When a motor's magnet rotor is slid into its stator, the magnets pull it sideways and can strike the iron. Design a guide that prevents this; it may stay in the machine.

Datum: the hollow shaft's end face, z outward.

- Shaft: 26 mm bore, open and empty for at least 80 mm inward.
- Rotor hub: seats on the shaft's end and has a central hole of 22 mm from z = 0 to 8.
- The magnets' leading end lies at z = -16 when home. The stator's iron ends at z = 36, so they meet with 52 mm still to go.
- Air gap: 0.6 mm all round.
- The rotor goes in along the axis, and comes out again for service.
- 20 a year.

The shaft's own bore is the best guide, since it already lies on the axis. A solid plug in the hub's hole slides in it.

Its length follows from the moment that matters. With 52 mm to go, the plug must already be well inside, so I make it 75 mm long: 23 mm are then in the bore. With 0.08 mm of play on the diameter the rotor can tilt by 0.08 / 23, and at the magnets' leading end, 36 mm outside the shaft, that makes less than 0.2 mm of the 0.6 mm gap. The guidance improves as the rotor goes in.

The sliding part is 25.92 mm. A neck of 22.04 mm, 8 mm long, is pressed into the hub from the shaft's side, so the shoulder stops it from being pushed through. It is turned from both ends in 6061, which is light and is not drawn to the magnets.

The part in FreeCAD (millimetres):

```python
"""Roll rotor pilot. z runs outward, and the shaft's end face lies at z = 98 here, not at 0."""

import FreeCAD as App
import Part
from FreeCAD import Vector

EDGE = 0.5  # lead-in on turned edges and on the mouths of registers

# A trunnion joint. z runs outward along its axis from the face of the frame that it carries.
gap, bearing, nut = 20, (50, 80, 16), (50, 1.5, 70, 61, 14)  # 7010
stub, bore = 22, 26
lip = gap + 1
pair = lip + 7
pair_end = pair + 2 * bearing[2]
shoulder = pair_end + nut[4] + 2
end = shoulder + stub

HUB_WEB = 8
PILOT_L, PILOT_PLAY, PILOT_GRIP = 75, 0.08, 0.04  # a rotor's pilot is 23 deep in its trunnion before the magnets reach the stator


def rotor_pilot():
    """A plug in the rotor's hub that slides in the trunnion's bore, and keeps the magnets off the stator on their way in."""
    slide_r = (bore - PILOT_PLAY) / 2
    plug_r = (bore - 4 + PILOT_GRIP) / 2
    slide = Part.makeCylinder(slide_r, PILOT_L, Vector(0, 0, end - PILOT_L))
    plug = Part.makeCylinder(plug_r, HUB_WEB, Vector(0, 0, end))
    piece = slide.fuse(plug).removeSplitter()

    # Outer corners are chamfered.
    corners = [(slide_r, end - PILOT_L), (slide_r, end), (plug_r, end + HUB_WEB)]
    edges = [e for e in piece.Edges if isinstance(e.Curve, Part.Circle)
             and any(abs(e.Curve.Radius - r) < 1e-4 and abs(e.Curve.Center.z - z) < 1e-4 for r, z in corners)]
    return piece.makeChamfer(EDGE, edges)


result = rotor_pilot()
Part.show(result)
```
